What the pin does: it carries a levelling beam under a cart, and with it 213 kN.

- Two fixed cheeks, each 30 mm thick with an 80 mm bore, 209 mm between their inner faces.
- The beam's hub turns on the pin in two bronze bushes, 80 mm bore and 70 mm long. Their centres are 60 mm either side of the middle.
- Motion: 2° each way, many times a day, greased.
- A keeper plate lies on one cheek's outer face and must stop the pin from turning and sliding. It has two holes for M12 at 44 mm pitch over the pin.
- The pin goes in from the keeper's side after painting, and must come out again for service.
- Quantity: 60 a year.

Half the load, 106.5 kN, acts 59.5 mm from each cheek's middle and bends the pin with 6.3 kN m. At 80 mm diameter that is 126 MPa. Pressure in the bushes is 213 kN over 2 × 70 × 80 mm, or 19 MPa.

Small swings rub the same strip all the time, so the surface matters more than the core. I turn the pin from 42CrMo4, induction harden it and grind it to 79.9 mm. That leaves 0.1 mm in cheeks and bushes, enough to slide it in and out by hand.

It is one plain diameter, 274 mm long: 269 mm across the cheeks and 5 mm beyond the far one. The keeper's end is flush and has two M12 threads, 24 mm deep, at 44 mm pitch. Two screws off centre also stop it turning. Chamfers of 2 mm lead it through the bores.

The part in CadQuery (millimetres):

```python
"""Rocker pin. z = 0 is the end at the keeper."""

import math
import cadquery as cq

HEAVY = 30
END_THREAD = 24
END_DRILLED = 30
HUB_L = 190
BUSH_FLANGE_T = 8
PIN_D, PIN_PLAY, END_FLOAT = 80, 0.1, 1.5
CHEEK_OFF = HUB_L / 2 + BUSH_FLANGE_T + END_FLOAT + HEAVY / 2
PIN_L = 2 * CHEEK_OFF + HEAVY + 5
KEEPER_PITCH = 44
SIDES = (-1, 1)


def half_section(points):
    """A turned outline of (radius, z) points."""
    return cq.Workplane("XZ").polyline(points).close()


def blind_hole(thread, tap_drill, threaded, drilled):
    """A tapped blind hole that runs down from z = 0 and ends in the drill's point."""
    point = tap_drill / 2 / math.tan(math.radians(59))
    return half_section([
        (0, 0),
        (thread / 2, 0),
        (thread / 2, -threaded),
        (tap_drill / 2, -threaded),
        (tap_drill / 2, -drilled),
        (0, -drilled - point),
    ]).revolve(360, (0, 0, 0), (0, 1, 0))


KEEPER_ON_PIN = [(s * KEEPER_PITCH / 2, 0) for s in SIDES]

hole = blind_hole(12, 10.2, END_THREAD, END_DRILLED)
part = (
    cq.Workplane("XY")
    .circle((PIN_D - PIN_PLAY) / 2)
    .extrude(-PIN_L)
    .edges("%CIRCLE")
    .chamfer(2)
)
for x, y in KEEPER_ON_PIN:
    part = part.cut(hole.translate((x, y, 0)))

result = part
```
